The crane lifts a hollow steel beam by an upright eye plate on its top. Something has to carry the pull from the eye to the beam's side walls. The beam is S355, 120 mm wide, with 8 mm walls and corners of 16 mm outside radius. The eye's foot is 260 mm long and 20 mm thick, and stands lengthwise on the beam's centre line. Lengths count from the foot's middle: a strut on the beam begins 160 mm aft of it, and nothing stands close on the fore side. At three times the hanging weight the pull is 91 kN, straight up. All joints here are welded and painted, for use at sea. Two are wanted each year.

Welded straight to the beam, the eye would bend its 8 mm top wall: 91,000 / 260 × 104 / 4 gives 9100 N mm per mm of length, or about 850 MPa. A flat pad between them has to do that bending.

It is laser-cut S355 plate, 20 mm thick. Over its 110 mm width the same pull makes 91,000 / 260 × 110 / 4 / 66.7 = 144 MPa of about 345.

The width puts its long edges 5 mm inside the beam's faces, over the rounded corners. There the corner has dropped 4.4 mm below the pad, which forms a groove for a weld right above each side wall.

At 300 mm long it leaves 20 mm beyond each end of the eye's foot for the weld, and 10 mm to the strut. The corners are rounded to 10 mm.

The part in build123d (millimetres):

```python
"""Eye pad. Leads the eye's pull into the sides of the beam, which is called the rocker here."""

import math
from functools import cache
from build123d import *

PLATE = 20  # the pad's thickness
ROCKER_W = 120


def sin(a):
    return math.sin(math.radians(a))


def tan(a):
    return math.tan(math.radians(a))


def facing(at, way):
    return Plane(Vector(at), z_dir=Vector(way)).location


def corners(points):
    """An outline's points, each with the middle of the arc that leads to it, if any. A third number is a chamfer, or if negative a radius."""
    out = []
    for k, p in enumerate(points):
        here = Vector(*p[:2])
        if len(p) == 2:
            out.append((here, None))
            continue
        back, on = ((Vector(*points[j % len(points)][:2]) - here).normalized() for j in (k - 1, k + 1))
        half = back.get_angle(on) / 2
        cut = p[2] if p[2] > 0 else -p[2] / tan(half)
        middle = None if p[2] > 0 else here + (back + on).normalized() * -p[2] * (1 / sin(half) - 1)
        out += [(here + back * cut, None), (here + on * cut, middle)]
    return out


def outline(points, plane=Plane.XY):
    marks = corners(points)
    edges = [Edge.make_three_point_arc(a, via, b) if via else Edge.make_line(a, b) for (a, _), (b, via) in zip(marks, marks[1:] + marks[:1]) if (b - a).length > 1e-6]
    face = Face(Wire(edges))
    return plane * (face if face.normal_at().Z > 0 else -face)


@cache
def hole_shape(d, deep, sink, tap, thread):
    mouth = max(d, sink, tap) / 2
    side = [(mouth, 0), (d / 2, (d - sink) / 2)] if sink else [(mouth, -thread), (d / 2, -thread)] if tap and thread < deep else []
    wall = mouth if tap and thread >= deep else d / 2
    lead = min(mouth, 12) if d < 45 else 0
    return Solid.revolve(outline([(0, lead), (mouth, lead), *side, (wall, -deep), (0, -deep - 0.3 * d)], Plane.XZ), 360, Axis.Z).rotate(Axis.Z, 20)


def drill(holes):
    if holes:
        add([facing(h.at, -h.way) * hole_shape(h.d, h.deep, h.sink, h.tap, h.thread) for h in holes], mode=Mode.SUBTRACT)


def openings(cut):
    for x, y, d in cut:
        with Locations((x, y)):
            Circle(d / 2, mode=Mode.SUBTRACT)


def oblong(x0, x1, y0, y1, r=0):
    return [(x, y, -r) if r else (x, y) for x, y in [(x0, y0), (x1, y0), (x1, y1), (x0, y1)]]


EYE_HALF = 130
points = oblong(-EYE_HALF - 20, EYE_HALF + 20, 5 - ROCKER_W / 2, ROCKER_W / 2 - 5, 10)
t = PLATE
holes = ()
cut = ()

with BuildPart() as part:
    with BuildSketch():
        add(outline(points))
        openings(cut)
    extrude(amount=t)
    drill(holes)

result = part.part
```
